It joins a roller screw's nut to a press ram, inside a 110 mm bore. Heights are from the ram's end face; 70 kN passes down through it.
- Ram: M60 x 2 male thread, 19 mm long, then a relief 4 mm long and 57 mm across, then 63 mm outside diameter; bore 45 mm. The 39 mm screw passes through the carrier into this bore.
- Nut: 80 x 90 mm, foot at 14 mm, grease hole on −x at 59 mm. Its 10 mm wide key on +x spans 78 to 100 mm and reaches 43 mm radius. A ring with eight M6 screws on a 94 mm circle, the first 22.5° from +x, clamps it from above.
- Two 146° wear strips, 4 mm thick and 60 mm high, centred on ±x at 59 mm, each with M4 screws 13 mm above and below.
- Two shoes, 27.6 x 95.6 mm, centred on ±y at 52 mm, seats 45 mm from the axis, bedded in epoxy. They run on 16 mm wide keys, inner faces at 49 mm, against 70 N m.
- Below zero: room 88 mm across, 34 mm deep.
- Air in the ram must escape.
- 300 a year.

Everything here refers to one axis, so the carrier is turned from tempered 42CrMo4, and only keyways, shoe pockets and holes are milled.

The nut stands on a 14 mm floor, and the ram's end ring lies directly below its face. The ram's end presses on the floor with 70,000 / 871 mm² = 80 MPa. An 80 mm nose, 30 mm long, holds the ram's thread with 10 mm of wall.

The body is 108 mm across, 1 mm clear of the bore all round, so only the strips touch. They sit in a groove of 102 mm diameter. The slots for the keys are 18 mm wide with their floor at 48.5 mm, so only the shoes touch the keys.

The top ends at 103.8 mm. The nut stands 0.2 mm proud, which makes sure the ring clamps it. The nut's keyway is open at the top for assembly. Two 4 mm holes carry grease to the nut and let the ram breathe.

The part in CadQuery (millimetres):

```python
"""Nut carrier."""

import math
import cadquery as cq


def circle_of(diameter, count, first=0):
    """Evenly spaced places on a bolt circle."""
    return [at_angle(diameter / 2, first + 360 * k / count) for k in range(count)]


def at_angle(radius, angle):
    return (radius * math.cos(math.radians(angle)), radius * math.sin(math.radians(angle)))


metric = {3: (0.5, 3.4, 6.5, 5.5, 2.5), 4: (0.7, 4.5, 8, 7, 3), 5: (0.8, 5.5, 10, 8.5, 4), 6: (1, 6.6, 11, 10, 5),
          8: (1.25, 9, 15, 13, 6), 10: (1.5, 11, 18, 16, 8), 12: (1.75, 13.5, 20, 18, 10)}
lead_in = 0.6
barrel_bore = 110
key_t = 8
ram_d = 63
ram_thread = 60
relief_w = 4
carrier_d, carrier_l, carrier_floor, carrier_hole = 108, 103.8, 14, 46  # the nut stands 0.2 proud, so that the retainer clamps it
nose_d, nose_l, nose_pilot = 80, 30, 6
retainer_thread = 14
retainer_screws = circle_of(94, 8, 22.5)  # M6
band_w = 60
band_t = 4
band_groove = band_w + 0.4
band_seat_d = barrel_bore - 2 * band_t
band_screws = (-13, 13)
shoe_w = 28
shoe_l = 96
shoe_z = 52
shoe_seat = 45
shoe_r = 6
key_way_w, key_way_floor = 18, 48.5
notch_r = 4.2
grease_d = 4
breather_d, breather_z = 4, 7  # lets the inside of the ram breathe
nut_d = 80
nut_l = 90
grease_z = carrier_floor + nut_l / 2
nut_key_w = 10
nut_keyway_r = 48
nut_keyway_deep = 28


def broken(points):
    """An outline of (r, z); a third number chamfers that corner."""
    out = []
    for k, p in enumerate(points):
        if len(p) == 2:
            out.append(p)
            continue
        for q in (points[k - 1], points[(k + 1) % len(points)]):
            share = p[2] / math.dist(p[:2], q[:2])
            out.append((p[0] + (q[0] - p[0]) * share, p[1] + (q[1] - p[1]) * share))
    return out


def from_above(z):
    return cq.Plane(origin=(0, 0, z), xDir=(1, 0, 0), normal=(0, 0, 1))


def from_side(origin, outward):
    return cq.Plane(origin=origin, xDir=(0, 0, 1), normal=outward)


def holes(face, places, d, depth):
    """Drillings into a face, to be cut from the piece."""
    return cq.Workplane(face).pushPoints(places).circle(d / 2).extrude(-depth)


def tap_drill(size):
    return round(size - metric[size][0] + 0.01, 1)


def drill_depth(size, depth):
    return depth + 3 * metric[size][0]


band_foot, band_top = grease_z - band_groove / 2, grease_z + band_groove / 2
carrier_profile = [(ram_d / 2, -nose_l, lead_in), (nose_d / 2, -nose_l, 1), (nose_d / 2, 0), (carrier_d / 2, 0, 1), (carrier_d / 2, band_foot), (band_seat_d / 2, band_foot),
                   (band_seat_d / 2, band_top), (carrier_d / 2, band_top), (carrier_d / 2, carrier_l, lead_in), (nut_d / 2, carrier_l, 1), (nut_d / 2, carrier_floor),
                   (carrier_hole / 2, carrier_floor), (carrier_hole / 2, 0), (ram_thread / 2 + 0.3, 0), (ram_thread / 2 + 0.3, -relief_w), (ram_thread / 2, -relief_w),
                   (ram_thread / 2, nose_pilot - nose_l + 2), (ram_d / 2, nose_pilot - nose_l + 2)]

part = cq.Workplane("XZ").polyline(broken(carrier_profile)).close().revolve(360, (0, 0, 0), (0, 1, 0))

for side in (-1, 1):
    key_way = (
        cq.Workplane("XY")
        .center(0, side * (key_way_floor + key_t))
        .rect(key_way_w, 2 * key_t)
        .extrude(carrier_l)
    )
    shoe_pocket = (
        cq.Workplane(from_side((0, side * shoe_seat, shoe_z), (0, side, 0)))
        .rect(shoe_l, shoe_w)
        .extrude(carrier_d)
        .edges("|Y")
        .fillet(shoe_r)
    )
    band_holes = holes(from_side((side * carrier_d / 2, 0, grease_z), (side, 0, 0)), [(z, 0) for z in band_screws], 4, carrier_d / 2)
    part = part.cut(key_way).cut(shoe_pocket).cut(band_holes)

nut_keyway = (
    cq.Workplane(from_above(carrier_l))
    .center(nut_keyway_r / 2, 0)
    .rect(nut_keyway_r, nut_key_w)
    .extrude(-nut_keyway_deep)
    .edges("|Z")
    .fillet(notch_r)
)
part = part.cut(nut_keyway)

part = part.cut(holes(from_above(carrier_l), retainer_screws, 6, retainer_thread))
part = part.cut(holes(from_above(carrier_l), retainer_screws, tap_drill(6), drill_depth(6, retainer_thread)))
part = part.cut(holes(from_side((-carrier_d / 2, 0, grease_z), (-1, 0, 0)), [(0, 0)], grease_d, carrier_d / 2))
part = part.cut(holes(from_side((carrier_d / 2, 0, breather_z), (1, 0, 0)), [(0, 0)], breather_d, carrier_d / 2))

result = part
```
